- Job: carries a 22 kg robot arm on its pedestal and brings in its cable. 2,000 a year.
- Datum: pedestal face and arm axis.
- Pedestal: round top, 180 mm across; four M8 threads on a 132 mm circle at 0°, 90°, 180° and 270°; 8 mm dowels at radius 67, at 45° and 225°.
- First joint: 116 mm across, seated 80 mm up. It has a 90 mm pilot 4 high, twelve M4 screws on a 102 mm circle (first at 5°) reaching 7 mm in, and a 4 mm dowel on that circle at −10°, reaching 5 mm in.
- Panel socket: M20 × 1.5, centred 35 mm up at 135°, tightened with a 22 mm socket wrench.
- Underneath: a 119.8 mm cover, 1.5 thick, with four M3 button screws on a 111 mm circle at 0°, 90°, 180° and 270°. Nothing may touch the pedestal.
- Wires and a plug pair lie inside.
- Load: 155 N m overturning, 150 N m twist. Splashes.

The foot is a hollow cone between two bolt circles, with wiring inside. At 2,000 a year I cast it in a gravity die from A356, neck up, age it to T6, then turn, mill and paint it.

The base is 149 mm across, so a 17 mm washer seat just fits at each M8. Overturning puts 155,000 / 132 = 1.2 kN on the worst bolt, which clamps an 18 mm thick flange. Vee pockets give access to the bolts from outside. A rib behind each pocket keeps about 7 mm of metal there, and its underside takes a cover screw.

The top deck is 12 mm thick. The M4 holes end blind in it, so splashes can't follow the screws inside. A 4 mm recess below holds the cover and its screw heads clear of the pedestal.

The socket gets a flat 32 mm seat for its wrench, with about 7 mm of wall left for the thread.

The part in CadQuery (millimetres):

```python
"""Foot."""

import math
import cadquery as cq

SHOULDER_HEIGHT = 152
LEAD = 0.4
EDGE_BREAK = 0.3  # on the cut edges of castings that a hand meets
DOWEL_TIGHT = 0.02  # a dowel's seat is reamed under size
PITCH = {2: 0.4, 2.5: 0.45, 3: 0.5, 4: 0.7, 5: 0.8, 6: 1}
CLEARANCE = {2: 2.4, 2.5: 2.9, 3: 3.4, 4: 4.5, 5: 5.5, 8: 9}
DOWEL_DEPTH = 5


def circle_points(r, angles):
    return [(r * math.cos(math.radians(a)), r * math.sin(math.radians(a))) for a in angles]


class Bolts:
    """A ring of equal screws: thread, length, radius of the circle, angles, and the thickness that they clamp."""

    def __init__(self, d, length, r, angles, grip):
        self.d, self.r, self.angles = d, r, angles
        self.points = circle_points(r, angles)
        self.tap_depth = length - grip + 1.6 * PITCH[d]
        self.drill_depth = self.tap_depth + 1.6 * PITCH[d]


def evenly(count, start=0):
    return [start + 360 * k / count for k in range(count)]


# The large joint that stands on the foot
RADIUS, PORT_Z = 58, 72
COUPLING, WAY_ANGLES = Bolts(4, 12, 51, evenly(12, 15), 5), evenly(12, 5)
DOWEL, PILOT_R, SPIGOT = 4, 45, 4

FOOT_R, FOOT_RIM, FOOT_NECK, FOOT_TOP = 74.5, 18, 67, SHOULDER_HEIGHT - PORT_Z
FOOT_BOLT_R, FOOT_POCKET_R = 66, 7.9
LEDGE_ARC = 22  # of the edge break on a bolt pocket's ledge
WASHER_SEAT, WASHER_SEAT_HEIGHT = 17, 2  # for ISO 7089 washers
FOOT_DOWEL, FOOT_DOWEL_R, FOOT_DOWEL_DEPTH = 8, 67, 10
FOOT_ROOM, FOOT_DECK, FOOT_RIB = (59.4, 53), 12, 15
COVER_R, COVER_Z, COVER_BOLTS = 60.5, 4, Bolts(3, 6, 55.5, evenly(4), 1.5)
BASE_SOCKET_ANGLE, BASE_SOCKET_Z, BASE_SOCKET_R, BASE_SOCKET_SEAT, BASE_SOCKET_THREAD = 135, 35, 63.5, 32, (20, 1.5)  # the seat takes a 22 mm socket wrench


def turned(points, arc=360):
    """A round piece about Z from its outline of (r, z)."""
    return cq.Workplane("XZ").polyline(points).close().revolve(arc, (0, 0), (0, 1))


def level(z, down=False):
    return cq.Workplane(cq.Plane((0, 0, z), (1, 0, 0), (0, 0, -1 if down else 1)))


def blind_hole(d, depth, core, drilled):
    """A tapped or reamed hole below Z = 0, with its core hole and the drill's point."""
    return turned([(0, 0), (d / 2, 0), (d / 2, -depth), (core / 2, -depth), (core / 2, -drilled), (0, -drilled - 0.18 * core)])


def tapped(face, bolts):
    hole = blind_hole(bolts.d, bolts.tap_depth, bolts.d - PITCH[bolts.d], bolts.drill_depth).val()
    return face.pushPoints(bolts.points).eachpoint(lambda place: hole.moved(place), True)


def reamed(face, points, d, depth):
    hole = blind_hole(d, depth, round(d - 0.2, 1), depth + 1).val()
    return face.pushPoints(points).eachpoint(lambda place: hole.moved(place), True)


FOOT_TURN = WAY_ANGLES[0] - COUPLING.angles[0]  # J1's key ways line up at its zero
FOOT_FACE = level(FOOT_TOP).transformed(rotate=(0, 0, FOOT_TURN))
FOOT_DOWELS = [(FOOT_DOWEL_R * side * math.sqrt(0.5),) * 2 for side in (1, -1)]


def foot_room():
    """The hollow as cast, with a rib behind each bolt pocket."""
    deck = FOOT_TOP - FOOT_DECK
    room = turned([
        (0, -2), (FOOT_ROOM[0], -2), (FOOT_ROOM[1], deck),
        (PILOT_R - 1.5, deck), (PILOT_R - 2.2, FOOT_TOP + 2), (0, FOOT_TOP + 2),
    ])
    room = room.edges("%CIRCLE").filter(lambda e: abs(e.radius() - FOOT_ROOM[1]) < 0.01).fillet(3)
    ribs = level(-3).polarArray(FOOT_BOLT_R, 0, 360, 4).circle(FOOT_RIB).extrude(FOOT_TOP, taper=-2)
    return room.cut(ribs)


foot = turned([
    (0, COVER_Z), (COVER_R, COVER_Z), (COVER_R, 0),
    (FOOT_R - 0.6, 0), (FOOT_R, 0.6), (FOOT_R, FOOT_RIM),
    (RADIUS, FOOT_NECK), (RADIUS, FOOT_TOP - 0.3), (RADIUS - 0.3, FOOT_TOP), (0, FOOT_TOP),
]).cut(foot_room())

# vee pockets over the bolts
pocket = (
    cq.Workplane("XY")
    .box(40, 40, FOOT_TOP, centered=(True, True, False))
    .edges("|Z").fillet(FOOT_POCKET_R)
    .rotate((0, 0, 0), (0, 0, 1), 45)
    .translate((FOOT_BOLT_R + (20 - FOOT_POCKET_R) * math.sqrt(2), 0, FOOT_RIM))
)
ledge_break = (
    turned([(FOOT_R - EDGE_BREAK, 0), (FOOT_R + 2, 0), (FOOT_R + 2, -2 - EDGE_BREAK)], LEDGE_ARC)
    .rotate((0, 0, 0), (0, 0, 1), -LEDGE_ARC / 2)
    .translate((0, 0, FOOT_RIM))
)
for angle in evenly(4):
    foot = foot.cut(pocket.rotate((0, 0, 0), (0, 0, 1), angle))
    foot = foot.cut(ledge_break.rotate((0, 0, 0), (0, 0, 1), angle))

foot = foot.cut(level(FOOT_RIM).polarArray(FOOT_BOLT_R, 0, 360, 4).circle(WASHER_SEAT / 2).extrude(WASHER_SEAT_HEIGHT))
foot = (
    foot.copyWorkplane(level(FOOT_RIM))
    .polarArray(FOOT_BOLT_R, 0, 360, 4)
    .cskHole(CLEARANCE[8], CLEARANCE[8] + 2 * EDGE_BREAK, 90, depth=FOOT_RIM)
)

# What the joint's output flange is screwed to: pilot bore, tapped ring and dowel hole
pilot = turned([
    (0, FOOT_TOP), (PILOT_R + LEAD, FOOT_TOP), (PILOT_R, FOOT_TOP - LEAD),
    (PILOT_R, FOOT_TOP - SPIGOT - 0.5), (0, FOOT_TOP - SPIGOT - 0.5),
])
foot = (
    foot.cut(pilot)
    .cut(tapped(FOOT_FACE, COUPLING))
    .cut(reamed(FOOT_FACE, [(COUPLING.r, 0)], DOWEL - DOWEL_TIGHT, DOWEL_DEPTH))
    .cut(tapped(level(COVER_Z, down=True), COVER_BOLTS))
    .cut(reamed(level(0, down=True), [(x, -y) for x, y in FOOT_DOWELS], FOOT_DOWEL, FOOT_DOWEL_DEPTH))
)

out_x, out_y = circle_points(1, [BASE_SOCKET_ANGLE])[0]
socket_r = BASE_SOCKET_R + 12
base_socket = cq.Plane((out_x * socket_r, out_y * socket_r, BASE_SOCKET_Z), (0, 0, 1), (out_x, out_y, 0))
foot = (
    foot.copyWorkplane(cq.Workplane(base_socket))
    .pushPoints([(0, 0)])
    .cboreHole(BASE_SOCKET_THREAD[0], BASE_SOCKET_SEAT, 12, depth=30)
)

result = foot
```
